- Lift-out tank that collects at least 1.5 L of mop water in a cleaning station. An air pump evacuates it, and the water follows.
- Datum: centre of its bay, on the ribs where it rests. The bay is 120 mm wide and 212 mm long.
- Two ports in the bay floor, at 22 mm either side and 81 mm to the rear, each with a foam ring of 16 mm bore. Seen from the front, the left one sucks air and the right one brings water.
- A float valve for a 12 mm pipe must sit at 136 mm height over the air port.
- The lid's underside is at 166.2 mm, with a 3 mm gasket to be squeezed 1 mm. Its plug enters the tub with 0.2 mm of play, down to 160 mm, and holds the rim against the suction. Loops at front and rear catch 17 mm below the lid's underside. Its hood hangs over the water port down to 122 mm.
- A 6 × 3 mm magnet at 24 mm right faces a switch below the floor.
- Suction 15 kPa; lifted full by the lid, about 30 N.
- 100,000 a year.

Suction on large flat sides sets the wall. A side of 194 × 161 mm under 15 kPa sees 0.38 × 0.015 × 161² / t². At 3.2 mm that is about 14 MPa, well inside ABS; at 1.8 mm it would be 46 MPa. I mould the tub in ABS with 3.2 mm walls and floor.

It measures 114 × 200 mm with 18 mm corners, and its rim at 164.2 mm squeezes the gasket by 1 mm. Both ports continue as standpipes to 136 mm, so the tank can be lifted out without draining. They taper with the core, and the air pipe ends just under 12 mm across for the float valve. Up to the pipe ends the tank holds about 2.6 L.

A lug 12 mm wide stands 1.4 mm out at each end. The loops snap over both, and each carries 15 N at about 1 MPa. The magnet sits in a blind pocket from below, where the tank's water cannot reach it.

The model, in CadQuery:

```python
"""Dirty tank. The origin is on the floor under the middle of the station's face; the centre of the bay, on its ribs, lies at (0, 132, 163)."""

import cadquery as cq

WALL = 2
DRAFT = 0.6
SEAM = 0.2
MAGNET_D, MAGNET_H, GLUE = 6, 3, 0.1
SQUEEZE = 1  # of a 3 mm foam strip
TOP_Z = 329
TUB_W = 114
TUB_R = 18
TUB_Z = 163
TUB_WALL = 1.8
SEALED_Y, SEALED_WALL, LID_GASKET_T = (32, 232), 3.2, 3  # the tank stands under suction
CATCH_W = 12
LUG_DROP = 17
LUG_OUT = 1.4
DIRTY_PORTS = [(-22, 213), (22, 213)]
WATER_PIPE_Z = 299
SEAT_MAGNET = (24, 132)

LID_UNDER = TOP_Z + SEAM
SEALED_Z = LID_UNDER - LID_GASKET_T + SQUEEZE
TUB_L = SEALED_Y[1] - SEALED_Y[0]

# the rim, looking down into the tub
RIM = cq.Plane(origin=(0, sum(SEALED_Y) / 2, SEALED_Z), xDir=(1, 0, 0), normal=(0, 0, -1))


def tub_outline(inset=0):
    return cq.Sketch().rect(TUB_W - 2 * inset, TUB_L - 2 * inset).vertices().fillet(TUB_R - inset)


def tub_block(inset, floor, r):
    """The tub's outline, drafted from the rim down to the floor, where r rounds its edge."""
    return (
        cq.Workplane(RIM)
        .placeSketch(tub_outline(inset))
        .extrude(SEALED_Z - floor, taper=DRAFT)
        .faces("<Z")
        .edges()
        .fillet(r)
    )


def sealed_tub():
    body = tub_block(0, TUB_Z, 1.5 * SEALED_WALL).cut(
        tub_block(SEALED_WALL, TUB_Z + SEALED_WALL, SEALED_WALL / 2)
    )
    catch_y = TUB_L / 2 + (LUG_OUT - 1) / 2
    catches = (
        cq.Workplane(RIM)
        .pushPoints([(0, -catch_y), (0, catch_y)])
        .rect(CATCH_W, 1 + LUG_OUT)
        .extrude(SEALED_Z - (LID_UNDER - LUG_DROP), taper=DRAFT)
    )
    seat = (
        cq.Workplane("XY", origin=(*SEAT_MAGNET, TUB_Z + SEALED_WALL))
        .circle((MAGNET_D + 3.6) / 2)
        .extrude(MAGNET_H + WALL - SEALED_WALL)
    )
    magnet = (
        cq.Workplane("XY", origin=(*SEAT_MAGNET, TUB_Z))
        .circle((MAGNET_D + GLUE) / 2)
        .extrude(MAGNET_H)
    )
    return body.union(catches).union(seat).cut(magnet)


def pipes(points, d, z0, z1):
    return (
        cq.Workplane("XY", origin=(0, 0, z0))
        .pushPoints(points)
        .circle(d / 2)
        .extrude(z1 - z0, taper=DRAFT)
    )


def standpipes(body, points, bore, top):
    return body.union(pipes(points, bore + 2 * TUB_WALL, TUB_Z + TUB_WALL, top)).cut(
        pipes(points, bore, TUB_Z, top)
    )


result = standpipes(sealed_tub(), DIRTY_PORTS, 11, WATER_PIPE_Z)
```
